- Backs the rod seal of a small air cylinder and lets particles be drawn off round the rod before they reach a clean room.
- Datum: its inner face, y = 0, with y outwards (mm).
- Housing: 8 diameter, open to the front.
- Inner neighbour: a flat cover with a 5 mm rod seal.
- Outer neighbour: a retaining ring, whose inner face is at y = 3.9.
- Rod: 2.96 diameter; it slides 30 mm and must not touch.
- Suction comes through a 2 mm drilling in the housing's side, at y = 1.85. The piece may end up turned to any angle.
- At the end of each outward stroke, the cover pushes with 135 N towards the ring.
- Needed: 4,000 a year.

Suction has to reach the rod whatever the angle, so the outside has a groove all round, 1.5 mm wide and 6.4 mm across its floor, level with the drilling. From there a 1.2 mm cross hole leads into a chamber 4.2 mm across round the rod.

At each end the bore is 3.2 mm. That clears the rod by 0.12 mm all round and still backs most of the seal's face.

The length of 3.7 mm leaves 0.2 mm for the retaining ring to snap in. The outside is 7.92 mm, for an easy fit.

The thinnest section, at the cross hole, has 15.7 mm², so 135 N gives about 9 MPa. Strength therefore doesn't decide the material. Free-cutting brass suits the small inner chamber and the cross hole, and nickel plating keeps it from tarnishing.

CAD program (FreeCAD, mm):

```python
"""Seal support. Backs the rod seal; a chamber round the rod leads through a cross hole and a groove to the suction port.
z = 0 is the inner face, and z runs outwards: it is the brief's y."""

import FreeCAD as App
import Part
from FreeCAD import Vector

stroke = 30
edge_break = 0.2
body_l = 63  # with room for the clean-room suction chambers
recess_d = 8
front_gland_l = 10
ring_land = 0.7
ring_t = 0.4
ring_play = 0.2  # end play of cover and support behind the retaining ring
ring_inner = ring_land + ring_t + ring_play
piston_y = 12
piston_l = 3
magnet_l = 2
carrier_flange = 0.8
hub_l = magnet_l + 0.2
slip = 0.08  # clearance of covers and supports, before coating
bumper_t = 1
cover_flange_l = 5
support_bore, suction_groove_d, suction_chamber_d, suction_w, suction_hole_d = 3.2, 6.4, 4.2, 1.5, 1.2
shoulder_y = piston_y + piston_l + hub_l + carrier_flange
cover_y = shoulder_y + bumper_t + stroke
nose_l = body_l - front_gland_l - cover_y
cover_l = nose_l + cover_flange_l
support_y = cover_y + cover_l
support_l = body_l - ring_inner - support_y


def rims(part):
    """The outer edge of each end face of a round piece."""
    circles = [e for e in part.Edges if isinstance(e.Curve, Part.Circle)]
    circles.sort(key=lambda e: (e.CenterOfMass.z, e.Curve.Radius))
    return [circles[0], circles[-1]]


suction_base = Vector(0, 0, (support_l - suction_w) / 2)

support = Part.makeCylinder((recess_d - slip) / 2, support_l)
groove = Part.makeCylinder(recess_d, suction_w, suction_base).cut(
    Part.makeCylinder(suction_groove_d / 2, suction_w, suction_base)
)
support = support.cut(groove)
support = support.makeChamfer(edge_break, rims(support))

bore = Part.makeCylinder(support_bore / 2, support_l + 2, Vector(0, 0, -1))
chamber = Part.makeCylinder(suction_chamber_d / 2, suction_w, suction_base)
cross_hole = Part.makeCylinder(
    suction_hole_d / 2, recess_d, Vector(0, -recess_d / 2, support_l / 2), Vector(0, 1, 0)
)
support = support.cut(bore).cut(chamber).cut(cross_hole)

result = support
Part.show(result)
```
